Two identical caps enclose a steel ring before copper wire is wound tightly round it. They keep the wire's enamel off the steel.

- Ring: 79 mm inside, 89 mm outside, 26 mm wide, with sharp edges. The caps go on from either side and meet at its middle.
- Wire: 1.08 mm over its enamel, laid by a shuttle through the bore. The finished winding holds the caps on.
- Room for both caps together: bore at least 75.3 mm, outside at most 93.5 mm, width at most 29 mm.
- Winding some 25 K above air of up to 40 °C; flammability V-0.
- Quantity: 100,000 a year.

The cap is a thin ring-shaped channel, open on one side, so it moulds in a plain two-part tool. PA6 V0 fills a thin wall, is tough enough for the pull of the wire and stands the heat.

Each cap covers 13 mm, half the ring's width. Its wall is 1 mm all round, which leaves a bore of 76.2 mm and an outside of 91.8 mm for the pair. The channel has 0.25 mm of play on each side at its floor and widens by 0.6° of draft to nearly 0.4 mm at the rim, so the cap starts easily over the steel.

The wire turns over the closed edges, so these are rounded to 1.25 mm. The rims simply butt. No clip is needed, because the turns bind the two caps together.

The part in FreeCAD (millimetres):

```python
"""Core cap."""

import FreeCAD as App
import Part
from FreeCAD import Vector
from math import cos, pi, radians, sin, tan

CORE_BORE = 79
CORE_OD = 89
CORE_W = 26
CAP_T = 1
CAP_PLAY = 0.25
CAP_DRAFT = 0.6
CAP_MOUTH = CAP_PLAY + tan(radians(CAP_DRAFT)) * CORE_W / 2


def coil_section(build):
    """The drafted room for the core in one cap, with so much laid on all round."""
    draft = radians(CAP_DRAFT)
    middle = (CORE_BORE + CORE_OD) / 4
    top = CORE_W / 2 + build
    radius = build + CAP_PLAY

    # half widths at the mouth, and at the centres of the corner arcs
    mouth = (CORE_OD - CORE_BORE) / 4 + CAP_MOUTH + build / cos(draft)
    centre = mouth - top * tan(draft) - radius * tan((pi / 2 - draft) / 2)

    def corner(side):
        return [
            Vector(middle + side * (centre + radius * cos(a)), 0, top - radius + radius * sin(a))
            for a in (draft, (draft + pi / 2) / 2, pi / 2)
        ]

    inner = corner(-1)
    outer = corner(1)
    inner_foot = Vector(middle - mouth, 0, 0)
    outer_foot = Vector(middle + mouth, 0, 0)
    edges = [
        Part.LineSegment(inner_foot, inner[0]).toShape(),
        Part.Arc(inner[0], inner[1], inner[2]).toShape(),
        Part.LineSegment(inner[2], outer[2]).toShape(),
        Part.Arc(outer[2], outer[1], outer[0]).toShape(),
        Part.LineSegment(outer[0], outer_foot).toShape(),
        Part.LineSegment(outer_foot, inner_foot).toShape(),
    ]
    return Part.Face(Part.Wire(edges))


def coil_layer(under, thickness):
    outside = coil_section(under + thickness).revolve(Vector(0, 0, 0), Vector(0, 0, 1), 360)
    inside = coil_section(under).revolve(Vector(0, 0, 0), Vector(0, 0, 1), 360)
    return outside.cut(inside)


cap = coil_layer(0, CAP_T)

result = cap
Part.show(result)
```
